A hydraulic hammer's percussion cell floats inside a welded steel housing. Guides hold its lower end; its upper end needs something soft around it, so that it cannot knock against the walls. That is this part: 60 a year.

Datum is the housing's top face. Inside, the housing measures 468 × 310 mm there, with 30 mm corner radii. Going down, it narrows by 0.152 mm in length and 0.054 mm in width per millimetre. The cell is 250 × 200 mm with small corner chamfers, and stands in the middle. Its top is 45 mm below the datum, with other pads lying on it; the space from there down to 200 mm is free.

The guides let the cell rock about 2 mm towards each side and 3.5 mm towards each end at this height, and it also shifts a few millimetres up and down with the blows. Warm oil and chisel paste get in. The part goes in from above, after the cell.

The gap round the cell is about 103 mm at the ends and 53 mm at the sides. A one-piece frame fills it and cannot shift off to one side, as four loose blocks could.

Oil and paste rule out natural rubber, so it is nitrile. At 60 a year a mould would not pay, and a flat frame can be cut from sheet, here 25 mm thick.

It lies from 45 to 70 mm below the datum. I cut its outside to the housing's size at 75 mm, which is 456.6 × 306 mm with 30 mm corners. It therefore drops in freely, and the taper stops it from working more than 5 mm further down, so it needs no ledge or screws. The pads above keep it from climbing.

The opening is 250 × 200 mm, with no play on the cell. When the cell rocks, the rubber is squeezed by 3.4% at the ends (3.5 mm of 103) and under 4% at the sides (2 mm of 53), gentle enough for long service.

The part in FreeCAD (millimetres):

```python
"""Collar buffer. z = 0 is its underside, 70 mm below the housing's top face; z points up."""

import math
import FreeCAD as App
import Part
from FreeCAD import Vector

CASE_H = 1300
CASE_TOP = (244, 165)
CASE_NOSE = (145, 130)
CASE_T = 10
CASE_R = 30
BUFFER_T = 25
BODY = (250, 200)


def rounded_box(length, width, height, radius):
    box = Part.makeBox(length, width, height, Vector(-length / 2, -width / 2, 0))
    corners = [e for e in box.Edges if e.BoundBox.XLength < 0.01 and e.BoundBox.YLength < 0.01]
    return box.makeFillet(radius, corners)


TAPER, LEAN = (math.atan((top - nose) / CASE_H) for top, nose in zip(CASE_TOP, CASE_NOSE))  # of the end faces, of the sides


def case_size(y, inset=0):
    """Length and width of the housing at a height, less an inset all round."""
    return 2 * (CASE_TOP[0] + y * math.tan(TAPER) - inset), 2 * (CASE_TOP[1] + y * math.tan(LEAN) - inset)


part = rounded_box(*case_size(-3 * BUFFER_T, CASE_T), BUFFER_T, CASE_R)
part = part.cut(rounded_box(*BODY, BUFFER_T, 8))

result = part
Part.show(result)
```
